Four link pivots on each robot need an end cap; one design should serve them all, 800 a year.

At every pivot a pin ends 0.3 mm inside the part that it carries, with an M10 thread in its end. The cap must clamp that part's inner ring against the pin's shoulder. Datum is the ring's outer face.

- Two pivots have ball bearings with a 25 mm bore; the inner ring is about 32 mm across. The link round them stands 5 mm proud of the datum, with a hole of at least 41 mm.
- Two have a rod end. Its ball has a 20 mm bore and a flat face 24 mm across; the 53 mm eye tilts a little.

The link and the eye swing, the cap doesn't. Keep falling dust off the bearings, and leave nothing sticking out for sacks to catch on.

One nose diameter has to suit both rings. At 30 mm it bears on the bearing's inner ring without touching the outer one, and it covers the ball's whole flat face.

The nose is 6 mm long. The swinging link stands 5 mm proud, so the disc behind the nose runs 1 mm clear of it. That narrow gap, under a disc 54 mm across, shields the 47 mm bearing from dust, and the rod end still has room to tilt.

An M10 countersunk screw goes through the middle and lies flush. The full thickness there is 12 mm, nearly twice the depth of the screw's head, so enough metal is left under it to clamp.

The load is only the screw's clamping force, so plain C45 turned from bar is enough.

The part in CadQuery (millimetres):

```python
"""Pin cap. Its outer face is at z = 0; the nose points to +z and meets the ring's outer face, the datum, at z = 12."""

import cadquery as cq

EDGE = 0.5  # lead-in chamfer
CLEARANCE = {3: 3.4, 4: 4.5, 5: 5.5, 6: 6.6, 8: 9, 10: 11, 12: 13.5, 16: 17.5}
SUNK_HEAD = 2.24  # ISO 10642, in diameters

PIN_BODY = 30
PIN_HEAD = (54, 6)
CAP_LENGTH = 12
CAP_SCREW = 10

head_d, head_length = PIN_HEAD

cap = (
    cq.Workplane("XY")
    .circle(head_d / 2)
    .extrude(head_length)
    .edges("%CIRCLE")
    .chamfer(EDGE)
    .faces(">Z")
    .workplane()
    .circle(PIN_BODY / 2)
    .extrude(CAP_LENGTH - head_length)
    .faces(">Z")
    .edges()
    .chamfer(EDGE)
    .faces("<Z")
    .workplane()
    .cskHole(CLEARANCE[CAP_SCREW], SUNK_HEAD * CAP_SCREW, 90)
)

result = cap
```
